Users watch a large 3D printer at work through its hood doors, and nobody may reach the moving gantry behind them, so each door needs a clear pane, 160 a year. The pane lies behind an aluminium face frame 3 mm thick, with borders of 15 to 41 mm, and moves into an opening that runs from the top of a beam to a roof frame 584 mm above it, while the neighbouring door begins 566 mm from the hinge pin. From pin and beam, it shares the face frame's M5 hinge screws at 12.5 mm, 89, 109, 498 and 518 mm up, M4 handle screws at 555 mm, 164 and 424 mm up, a 4 mm rivet at 555 mm, 16 mm up, and the M4 stud of a 30 N door magnet at 549 mm, 570 mm up.

A guard that people look through has to be clear and must not shatter when it is struck. Polycarbonate does both. I rout it from 3 mm sheet and drill it; at 559 x 576 mm it weighs 1.2 kg, which the hinges hardly notice.

The pane also stiffens the door. The face frame's bars are only 15 mm wide in places, and a full sheet screwed behind them keeps the frame from racking. So the pane runs out under the borders and has no cut-outs.

Unlike the face frame, it enters the opening. Its lower edge therefore stays 5 mm above the beam, and its upper edge 3 mm below the roof frame.

All holes lie behind those of the face frame, so the same screws clamp both. The magnet's hole is a plain 5.5 mm: the stud passes through to a thread in the frame and draws the magnet against the pane.

Holes as tight as the face frame's would not do in a warm hood. Polycarbonate grows some 0.045 mm per metre and kelvin more than aluminium, so 20 K makes 0.5 mm over the 554 mm between rivet and magnet, where such holes leave only 0.35 mm; the pane would then bow or craze at its holes. So every hole in the pane is 1 mm wider: 6.5 mm for the M5 screws, 5.5 mm for the M4 screws and the stud, and 5.2 mm for the rivet. That leaves 1.35 mm between rivet and magnet. The heads of the handle screws and the rivet still span their holes, and it is the clamping, not the fit of the holes, that keeps the frame from racking.

The model, in build123d:

```python
"""Hood door pane. x runs from the hinge pin; y is the height above the floor, with the top of the beam at 1744."""

import math
from build123d import *

CLEAR = {3: 3.4, 4: 4.5, 5: 5.5, 6: 6.6, 8: 9}
RIVET_HOLE = 4.2
LOW = (Align.CENTER, Align.CENTER, Align.MIN)
CUT = Mode.SUBTRACT


def cells(count, grid):
    return [(k - (count - 1) / 2) * grid for k in range(count)]


HOOD_GRID = 20
ROOF_Z = 2348
EAVES_Z = ROOF_Z - HOOD_GRID
PANE = 3
HOLE_PLAY = 1  # wider than the face frame's holes: the pane grows more than aluminium when warm
DOOR_GAP = 3
HOOD_DOOR = 563
HOOD_DOOR_Z = (1748, 2349)
HOOD_HINGE_HOLE = 12.5
HOOD_HINGE_LEVELS = (1843, 2252)
HOOD_HANDLE_Z, HOOD_HANDLE_HOLES, HOOD_HANDLE_U = 2038, (-130, 130), HOOD_DOOR - 8
HOOD_RIVETS = [(HOOD_HANDLE_U, 1760)]
HOOD_SWITCH = (HOOD_DOOR - 14, 2314)


def rounds(d, z0, z1, points=((0, 0),), plane=Plane.XY, mode=Mode.ADD):
    """Cylinders from z0 to z1 over a plane."""
    with Locations(*[Location(plane) * Pos(u, v, min(z0, z1)) for u, v in points]):
        Cylinder(d / 2, abs(z1 - z0), align=LOW, mode=mode)


def bores(d, z0, z1, points=((0, 0),), plane=Plane.XY):
    rounds(d, z0, z1, points, plane, CUT)


def outline(points, plane=Plane.XY):
    """A sketch through corners (u, v) or (u, v, radius)."""
    corners = [tuple(p[:2]) for p in points]
    turning = sum(a[0] * b[1] - a[1] * b[0] for a, b in zip(corners, corners[1:] + corners[:1]))
    with BuildSketch(plane) as sketch:
        Polygon(*(corners if turning > 0 else corners[::-1]), align=None)
        for radius in sorted({p[2] for p in points if len(p) > 2}):
            round_ones = [p[:2] for p in points if len(p) > 2 and p[2] == radius]
            fillet([v for v in sketch.vertices() if any(math.dist((v.X, v.Y), p) < 1e-5 for p in round_ones)], radius)
    return sketch.sketch


def oblong(us, vs, *radius):
    return [(us[0], vs[0], *radius), (us[1], vs[0], *radius), (us[1], vs[1], *radius), (us[0], vs[1], *radius)]


def flat(corners, t, *holes, windows=()):
    """A flat piece: its outline, holes as (diameter, points), and windows."""
    with BuildPart() as sheet:
        extrude(outline(corners), t)
        for window in windows:
            extrude(outline(window), t, mode=CUT)
        for d, points in holes:
            bores(d, 0, t, points)
    return sheet.part


def hinge_holes(u, levels, grid):
    return [(u, level + v) for level in levels for v in cells(2, grid)]


def hood_door_holes():
    hinges = hinge_holes(HOOD_HINGE_HOLE, HOOD_HINGE_LEVELS, HOOD_GRID)
    return (RIVET_HOLE + HOLE_PLAY, HOOD_RIVETS), (CLEAR[5] + HOLE_PLAY, hinges), (CLEAR[4] + HOLE_PLAY, [(HOOD_HANDLE_U, HOOD_HANDLE_Z + v) for v in HOOD_HANDLE_HOLES])


result = flat(oblong((DOOR_GAP + 1, HOOD_DOOR), (HOOD_DOOR_Z[0] + 1, EAVES_Z - 3), 2), PANE, *hood_door_holes(), (CLEAR[4] + HOLE_PLAY, [HOOD_SWITCH]))
```
